An optical head is screwed to a flat plate, and light passes through the joint. The head's angle must come from metal contact; this part only seals round that contact.

Datum: the head's inner edge (x = 0) and its mid-height (y = 0), in mm.
- Joint face: x 0 to 39, y ±23.
- Two round-ended metal lands, 7 wide and 0.8 high, touch the plate. One runs from x 5.5 to 30 at y -17.5, the other from x 2.5 to 30 at y +17.5. The screws pass through them.
- The plate is flat but for two counterbores under the joint, 8.5 across and 3 deep, centred at x 34.5, y ±17.5. They hold the plate's own screws, whose heads lie below its face and which are sealed behind the plate.
- The head's cavity opens at x 2 to 34, y ±10, corner radius 4.25. Light uses x 3 to 30, y ±4.
- Splashing water, dust and oil mist.
- The head is removed for service.
- Make 800 a year, two per unit.

The lands fix the gap at 0.8 mm, so I choose 1 mm nitrile sheet: it is squeezed by a fifth and withstands oil.

The outline follows the joint face and the opening follows the cavity. Two slots clear the lands by 0.2 mm all round, because rubber caught under a land would tilt the head. One slot is 3 mm longer, as its land is, so the gasket cannot be fitted the wrong way round.

Water that gets past a screw ends in a slot. Between slot and cavity lies a strip 3.8 mm wide that keeps it from the optics. The narrowest outer strips are 1.8 mm beside the slots and 2 mm at the inner edge. Over the plate's counterbores the rubber has nothing to press on: the plate backs only 0.25 mm of it at the outer edge and 0.05 mm toward the slot, so water can get into counterbore and slot there. Toward the cavity 4.2 mm is left beside each counterbore, and with the 3.8 mm strip this keeps the water from the optics. Squeezed rubber that bulges into the opening stays outside the light path.

Strips this narrow suit laser cutting better than a steel-rule die.

CAD program (CadQuery, mm):

```python
"""Head gasket."""

import cadquery as cq

GASKET_T = 1
GASKET_PLAY = 0.2
CORNER_R = 0.5
HEAD_W = 39
FLANGE_H = 46
HEAD_SCREW_X, HEAD_SCREW_V = (9, 26.5), 17.5  # from the inner edge and from mid-height
HEAD_PIN_X = sum(HEAD_SCREW_X) / 2
LAND_W = 7  # the lands seat metal to metal through the gasket
ONE_WAY = 3  # one land, and so its slot, is so much longer: the gasket fits one way only
CHANNEL_WALL = 2
POCKET_W = 20
POCKET_END = 34
POCKET_R = 4.25
SIDES = (-1, 1)


def oblong(width, length, radius, x):
    return (
        cq.Workplane("XY", origin=(x, 0, 0))
        .box(width, length, GASKET_T, centered=(True, True, False))
        .edges("|Z")
        .fillet(radius)
    )


def slot_of(length, width, x, y):
    """An oblong along x whose ends are half round."""
    return cq.Workplane("XY", origin=(x, y, 0)).slot2D(length, width).extrude(GASKET_T)


LAND_L = HEAD_SCREW_X[1] - HEAD_SCREW_X[0] + LAND_W
GASKET_OPENING = oblong(POCKET_END - CHANNEL_WALL, POCKET_W, POCKET_R, (POCKET_END + CHANNEL_WALL) / 2)

HEAD_GASKET = oblong(HEAD_W, FLANGE_H, CORNER_R, HEAD_W / 2)

gasket = HEAD_GASKET.cut(GASKET_OPENING)
for s, more in zip(SIDES, (0, ONE_WAY)):
    gasket = gasket.cut(
        slot_of(
            LAND_L + more + 2 * GASKET_PLAY,
            LAND_W + 2 * GASKET_PLAY,
            HEAD_PIN_X - more / 2,
            s * HEAD_SCREW_V,
        )
    )

result = gasket
```
